- Props the rear lip of a tipping hopper from the end of its floor frame. One stands on each side.
- Lower neighbour: a level frame tube, 25 × 25 mm, whose top face lies in the floor plane. The two meet end to end at a knee.
- Upper neighbour: a cross tube, 25 × 25 mm, along the lip. The lip is 330 mm behind the knee and 272 mm above it, so the rib climbs at 39.5°. The cross tube is turned to the same angle and reaches 3 mm past the lip.
- The hopper's floor sheet ties the lip forward.
- Worst load: at full tip half of a 150 kg load, 736 N, hangs on the lip above each rib. The rib then falls rearward at 5.5° and the sheet at 33°.
- Outdoors. 120 a year.

As a lone cantilever the rib would see 736 N × 0.41 m = 300 Nm, about 300 MPa in a light 25 mm tube, and it would yield. It isn't alone, though: sheet and rib form a triangle. The sheet pulls with 736 / (sin 33° − cos 33° × tan 5.5°) = 1.59 kN, and the rib is pushed along its length with 1.34 kN. On the 137 mm² of a 25 × 25 × 1.5 tube that is under 10 MPa.

So I keep that section, in S235, which matches the tubes at both ends face to face.

Only the lower end needs an angle. Half of 39.5° is 19.75°, so the rib and the frame tube share the mitre and their cut faces match all round. The upper end is square, because the cross tube already lies at the rib's slope. Along the centre line the piece is 410 mm long. Two saw cuts finish it.

CAD program (CadQuery, mm):

```python
"""Rear rib, drawn lying along x. The origin is the middle of its mitred lower end, x runs up to the lip's cross tube, and +z is the rib's upper side."""

import math
import cadquery as cq


def sin(degrees):
    return math.sin(math.radians(degrees))


def tan(degrees):
    return math.tan(math.radians(degrees))


PAN_Z = 940
LIP_Z = 1212
REAR_SLOPE = 39.5
RIB, RIB_WALL = 25, 1.5
REAR_SLANT = (LIP_Z - PAN_Z) / sin(REAR_SLOPE)
LIP_OVER = 3


def rounded_bar(width, height, radius, x, length):
    return (
        cq.Workplane("YZ", origin=(x, 0, 0))
        .rect(width, height)
        .extrude(length)
        .edges("|X")
        .fillet(radius)
    )


REAR_KNEE = RIB / 2 * tan(REAR_SLOPE / 2)
width = RIB
height = RIB
wall = RIB_WALL
length = REAR_SLANT + LIP_OVER - RIB + REAR_KNEE

# The tube starts below the mitre and ends square at the lip's cross tube
x = -RIB / 2
outside = rounded_bar(width, height, 1.5 * wall, x, length - x)
bore = rounded_bar(width - 2 * wall, height - 2 * wall, 0.5 * wall, x, length - x)

# Waste beyond the mitred lower end
mitre = (
    cq.Workplane("XZ")
    .polyline([(-2 * RIB, -RIB), (-2 * REAR_KNEE, -RIB), (2 * REAR_KNEE, RIB), (-2 * RIB, RIB)])
    .close()
    .extrude(RIB, both=True)
)

result = outside.cut(bore).cut(mitre)
```
